This part carries the electronics in the rear of a camera head's base and comes out downward with them. Datum: pan axis, x to the rear, floor z = 0.

- Boards rest at z = 8 on M3 screws: one pattern of 72 x 40 mm centred at (94, -44), one of 72 x 28 mm at (94, 44).
- The bottom plate ahead has its underside at z = 4 from x = 41.7 to 52, with M3 threads at (47, ±30). Its 38 mm wide tongue reaches back to x = 69.
- The base shell has M3 inserts at (47, ±71), reached through the bottom plate, and at (140.5, ±67.5) in bosses ending at z = 6.
- The shell's inside is 149 mm wide at its rear wall, x = 148.5, and slightly wider forward.
- Two rubber feet, 12 mm across and 2 mm high, stand at (112, ±63) and carry 40 N together.
- Nothing else may touch the floor. 150 a year.

The tray has to be a floor, a board carrier and a support for two feet. I mill it from 6061: a 3 mm plate from z = 1 to 4, so its front edge laps under the bottom plate. Between the lap screws and the rear screws the feet's 40 N makes about 0.8 N m, or 4 MPa across the plate.

Eight posts, 7 mm across, rise to z = 8. Their M3 threads run through post and plate, 7 mm in all. Two pads at z = 6 meet the shell's rear bosses, and each joins the nearest post.

A notch clears the bottom plate's tongue by 0.3 mm, so the tray drops straight down. Its six fixing screws are countersunk from below to stay off the floor. The feet sit in recesses 1 mm deep and stand 1 mm proud. Every hole is cut from the underside first; posts, pads and outline follow from above.

The part in build123d (millimetres):

```python
"""Board tray. Drops out from below with all boards of the base, while the head stays together."""

from math import asin, degrees
from build123d import *

BASE_R, BASE_REAR, BASE_REAR_WIDTH = 80, 151, 154
BASE_BOTTOM = 1
BASE_CORNER = 5
BASE_WALL = 2.5
SHELL_SCREWS = [(x, side * y) for x, y in ((-65, 30), (47, 71), (140.5, 67.5)) for side in (1, -1)]
BOSS_D = 9
LEDGE_Z = 6
BOARD_Z = 8
CUTTER_R = 5
PLATE_REAR, TRAY_FRONT, TRAY_TOP, TRAY_GAP, POST_D = 52, 42, 4, 0.3, 7
TONGUE_END = 69
TONGUE_WIDTH = 38
TRAY_SCREWS = [((TRAY_FRONT + PLATE_REAR) / 2, side * 30) for side in (1, -1)]
TRAY_FEET = [(112, side * 63) for side in (1, -1)]
FOOT_HEIGHT = 2
FOOT_SEAT = 12.7
BOARD_MARGIN = 4
CONTROLLER_SIZE, CONTROLLER_AT = (80, 48), (94, -44)
DRIVER_SIZE = (80, 36)
PAN_STACK_AT = (94, 44)
CLEAR = {2: 2.4, 3: 3.4, 4: 4.5, 6: 6.6}
SINK = {3: 6.8, 4: 9.1}
DOWN = (Align.CENTER, Align.CENTER, Align.MAX)


def corners(width, height, centre=(0, 0)):
    return [(centre[0] + i * width / 2, centre[1] + j * height / 2) for i, j in ((-1, -1), (1, -1), (1, 1), (-1, 1))]


def board_holes(size, centre=(0, 0)):
    return corners(size[0] - 2 * BOARD_MARGIN, size[1] - 2 * BOARD_MARGIN, centre)


def from_below(points, z):
    return [Location((x, y, z), (180, 0, 0)) for x, y in points]


def at_corners(sketch, *points):
    return [sketch.vertices().sort_by_distance((x, y, 0))[0] for x, y in points]


def blind_hole(d, depth):
    Cylinder(d / 2, depth, align=DOWN, mode=Mode.SUBTRACT)


def sunk_hole(d, depth):
    CounterSinkHole(CLEAR[d] / 2, SINK[d] / 2, depth, counter_sink_angle=90)


BASE_BOARD_HOLES = board_holes(CONTROLLER_SIZE, CONTROLLER_AT) + board_holes(DRIVER_SIZE, PAN_STACK_AT)


def base_outline(inset):
    """The D of the base at its lower edge."""
    r, half = BASE_R - inset, BASE_REAR_WIDTH / 2 - inset
    turn = degrees(asin((BASE_R - BASE_REAR_WIDTH / 2) / BASE_REAR))
    with BuildSketch() as outline:
        with BuildLine():
            nose = CenterArc((0, 0), r, 90 - turn, 180 + 2 * turn)
            Polyline(nose @ 1, (BASE_REAR - inset, -half), (BASE_REAR - inset, half), nose @ 0)
        make_face()
        fillet(outline.vertices().group_by(Axis.X)[-1], max(BASE_CORNER - inset, 2))
    return outline.sketch


def tongue(gap=0):
    """The part of the bottom plate that reaches back between the boards and carries the cable clamp."""
    with BuildSketch() as outline:
        RectangleRounded(TONGUE_END + gap, TONGUE_WIDTH + 2 * gap, CUTTER_R + gap, align=(Align.MIN, Align.CENTER))
    return outline.sketch


def tray_outline():
    with BuildSketch() as outline:
        add(base_outline(BASE_WALL + 0.5))
        split(bisect_by=Plane.YZ.offset(TRAY_FRONT), keep=Keep.TOP)
        add(tongue(TRAY_GAP), mode=Mode.SUBTRACT)
        fillet(at_corners(outline, *[(TRAY_FRONT, side * TONGUE_WIDTH / 2) for side in (1, -1)]), CUTTER_R)
    return outline.sketch


def tray_posts():
    with BuildSketch() as posts:
        with Locations(*BASE_BOARD_HOLES):
            Circle(POST_D / 2)
    return posts.sketch


def tray_pads():
    """Under the shell's rear bosses, each joined to the nearest post."""
    with BuildSketch() as pads:
        for screw in map(Vector, SHELL_SCREWS[4:]):
            post = min(map(Vector, BASE_BOARD_HOLES), key=lambda p: (p - screw).length)
            SlotCenterPoint((screw + post) / 2, post, BOSS_D)
    return pads.sketch


with BuildPart() as tray:
    extrude(Pos(0, 0, BASE_BOTTOM) * tray_outline(), TRAY_TOP - BASE_BOTTOM)
    extrude(Pos(0, 0, TRAY_TOP) * tray_pads(), LEDGE_Z - TRAY_TOP)
    extrude(Pos(0, 0, TRAY_TOP) * tray_posts(), BOARD_Z - TRAY_TOP)
    with Locations(*BASE_BOARD_HOLES):
        Hole(3 / 2)
    with Locations(*from_below(SHELL_SCREWS[2:] + TRAY_SCREWS, BASE_BOTTOM)):
        sunk_hole(3, LEDGE_Z)
    with Locations(*from_below(TRAY_FEET, BASE_BOTTOM)):
        blind_hole(FOOT_SEAT, FOOT_HEIGHT - BASE_BOTTOM)

result = tray.part
```
